- Two per scale, 4,000 a year: the pivot points on the sides of a sealed indicator housing.
- Housing wall: 1.2 mm stainless sheet, outer face 92 mm from the centre plane.
- The housing's cover reaches 95 mm from that plane. The support arm outside is fixed, and must clear the cover as the housing tilts.
- Between boss and arm lies a rubber washer, 24 mm across and 1.6 mm thick when squeezed. It must bear on the boss over its full width.
- A hand knob with an M6 stem screws in from outside. It enters 9.3 mm, or 10.5 mm if the rubber is crushed, and pulls with about 400 N.
- The housing is IP65 and hosed.

Water must not follow the thread into the housing, so the hole is blind. The thread is 12 mm deep, 1.5 mm more than the stem can ever need, and the drill goes to 15 mm for the tap. With a total length of 19 mm, about 3 mm of solid metal is left behind the drill's point.

Outside the wall there is a 24 mm flange, the full width of the washer. Its 3.5 mm thickness plus the washer's 1.6 mm puts the arm's inner face at 97.1 mm, which clears the cover by 2.1 mm.

The 12 mm body leaves 3 mm of wall round the M6 thread and passes through the sheet, where the boss is welded tight. I turn it from 304 bar, which welds well to the housing.

CAD program (CadQuery, mm):

```python
"""Pivot boss. z = 0 is the flange's outer face, 95.5 mm from the housing's centre plane; -z points into the housing."""

import cadquery as cq

BOSS_D, BOSS_FLANGE, BOSS_BODY, BOSS_L, BOSS_THREAD, BOSS_DRILL, BOSS_POINT = 24, 3.5, 12, 19, 12, 15, 0.9

flange = cq.Workplane("XY").circle(BOSS_D / 2).extrude(-BOSS_FLANGE)
body = cq.Workplane("XY").circle(BOSS_BODY / 2).extrude(-BOSS_L)
bore = (
    cq.Workplane("XZ")
    .polyline([
        (0, 0),
        (0, -BOSS_DRILL - BOSS_POINT),
        (2.5, -BOSS_DRILL),
        (2.5, -BOSS_THREAD),
        (3, -BOSS_THREAD),
        (3, 0),
    ])
    .close()
    .revolve(360, (0, 0, 0), (0, 1, 0))
)

boss = flange.union(body).cut(bore)

result = boss
```
